Antenna bracket for the arm of a spraying drone. The arm is a round aluminium tube of 40 mm; it is highly stressed and may not be pierced.
- One bracket stands on top of the tube and an identical one hangs below, opposite it. Together they must hold by themselves.
- Each carries one antenna on its outer end: two M3 threads 20 mm apart, across the tube, with the lead leaving at the centre. The larger antenna has a 46 mm base, is 59 mm tall and weighs 40 g.
- The 1.8 mm lead has to come out along the tube toward the aircraft's middle, without being pinched. Its plug is put on afterwards.
- The bracket must not shade the radio signal.
- Full sun, vibration, pesticide, hosing.
- 16,000 a year.

Two identical halves that clamp each other round the tube need no hole in it, and one mould serves both places. Each is half a sleeve, 44 mm long, with a hollow mast whose top lies 43 mm from the tube's axis. When the halves meet the tube, 0.8 mm stays open between them, so the two M4 bolts, 58 mm apart, can draw them tight. Plain lugs are too weak for that: at only 0.4 Nm beyond the lock nut's running torque a bolt pulls with about 500 N, 5.8 mm outside the sleeve, and a lug 16 mm wide and 3.6 mm thick then sees 500 x 5.8 / (16 x 3.6² / 6) = 84 MPa, where ASA bears about 45. So each lug has two ribs, 2.5 mm thick and 8 mm high, which run past the bolt into the sleeve. They raise the lug's section modulus from 35 to 138 mm³ and bring the stress down to 500 x 5.8 / 138 = 21 MPa. The bolts get no more than that 0.4 Nm. The ribs stand 7.3 mm apart: the screw's head of 7 mm fits between them, and the lock nut, with two of its flats along them, can't turn.

The mast is a cone, 39 mm at the foot, with a wall of about 2.5 mm. Its draft of 3.5 degrees lets the deep core out. The antenna's screws go in from inside before clamping, and the lead drops through an 11 mm hole. It leaves by a tunnel 3 mm wide and 2.4 mm high above the tube, enough for 1.8 mm.

The lower mast hangs like a cup, 18 mm deep below its tunnel. Without a drain, hosing can leave some 13 ml of water standing round the antenna's lead. So the 2.5 mm end wall has a slot 4 mm wide, right through it, from the lead's hole along the tube's direction to the rim, where it also opens sideways, past the antenna that covers the end. On the upper mast the antenna roofs the same slot, and the little that gets in lies beside the tube, below the lead.

ASA stands years of sun without paint, and as a plastic it doesn't screen the antenna. With 40 g to carry, stiffness isn't critical.

The part in CadQuery (millimetres):

```python
"""Mast half."""

import math
import cadquery as cq


def tan(angle):
    return math.tan(math.radians(angle))


def corners(x, y, centre=(0, 0)):
    return [(centre[0] + a * x, centre[1] + b * y) for a, b in ((1, 1), (-1, 1), (-1, -1), (1, -1))]


ARM_D = 40
WALL = 2.2  # round the lead's tunnel
CLEAR = {2.5: 2.9, 3: 3.4, 4: 4.5, 5: 5.5, 6: 6.6}  # clearance holes, ISO 273
MAST_H = 43
MAST_D = 39
MAST_L = 44
MAST_LUG = 4
MAST_RIB, MAST_RIBS = (2.5, 14, 8), corners(4.9, 25.5)  # thickness, length, height over the lug; a pair beside each bolt keeps its nut from turning
MAST_DRAIN = 4
MAST_BOLTS, AERIAL_SCREWS = [(0, 29), (0, -29)], [(0, 10), (0, -10)]
COAX_WAY = 11
COAX_TUNNEL = 3
SADDLE_WALL = 3.2
CLAMP_GAP = 0.4
CLAMP_PLAY = 0.05


def outline(x, y, radius=0):
    """A rectangle with rounded corners."""
    sketch = cq.Sketch().rect(x, y)
    return sketch.vertices().fillet(radius).reset() if radius > 0 else sketch


def prism(x, y, start, end, radius=0, draft=0, centre=(0, 0)):
    """Feature: a rectangle drawn from one level to another, narrowing by its draft."""
    lean = abs(end - start) * tan(draft)
    first = outline(x, y, radius)
    last = outline(x - 2 * lean, y - 2 * lean, max(radius - lean, 0.4) if radius else 0)
    return (
        cq.Workplane("XY", origin=(*centre, start))
        .placeSketch(first, last.moved(cq.Location((0, 0, end - start))))
        .loft(ruled=True)
    )


def cone(d, height, draft):
    """Feature: a round boss of diameter d at its foot, narrowing upward by its draft."""
    return cq.Workplane(obj=cq.Solid.makeCone(d / 2, d / 2 - height * tan(draft), height))


def rounds(places, d, start, end):
    return cq.Workplane("XY", origin=(0, 0, start)).pushPoints(places).circle(d / 2).extrude(end - start)


crown = ARM_D / 2 + COAX_TUNNEL - 0.6
radius = ARM_D / 2 + SADDLE_WALL

# a solid round about the arm's axis, with drafted ends
part = (
    cq.Workplane("XY")
    .polyline([(-MAST_L / 2, 0), (0.6 - MAST_L / 2, radius), (MAST_L / 2 - 0.6, radius), (MAST_L / 2, 0)])
    .close()
    .revolve(360, (0, 0, 0), (1, 0, 0))
)
part = part.union(cone(MAST_D, MAST_H, 3.5).faces(">Z").edges().fillet(1.5))
part = part.union(prism(16, 2 * (MAST_BOLTS[0][1] + 6), 0, MAST_LUG, 6, 2))
for at in MAST_RIBS:  # they carry the bolts' pull into the sleeve
    part = part.union(prism(MAST_RIB[0], MAST_RIB[1], MAST_LUG - 1, MAST_LUG + MAST_RIB[2], draft=0.5, centre=at))
tunnel_l = MAST_L / 2 - 0.7
part = part.union(
    prism(tunnel_l, COAX_TUNNEL + 2 * WALL, ARM_D / 2, crown + WALL, 1, 2, centre=(-tunnel_l / 2, 0))
)

# bore the trough and halve it
part = part.cut(cq.Workplane("YZ").circle((ARM_D + CLAMP_PLAY) / 2).extrude(150, both=True))
part = part.intersect(
    cq.Workplane("XY", origin=(0, 0, CLAMP_GAP)).box(100, 100, 100, centered=(True, True, False))
)

part = part.cut(cone(MAST_D - 5, MAST_H - 2.5, 3.5))
part = part.cut(prism(MAST_L, COAX_TUNNEL, ARM_D / 2 - 1, crown, draft=2, centre=(-MAST_L / 2, 0)))
part = part.cut(rounds([(0, 0)], COAX_WAY, MAST_H - 3, MAST_H))
part = part.cut(prism(MAST_D, MAST_DRAIN, MAST_H, MAST_H - 3, draft=2, centre=(-MAST_D / 2, 0)))  # drains the mast that hangs
part = part.cut(rounds(AERIAL_SCREWS, CLEAR[3], MAST_H - 3, MAST_H))
part = part.cut(rounds(MAST_BOLTS, CLEAR[4], 0, MAST_LUG))

result = part
```
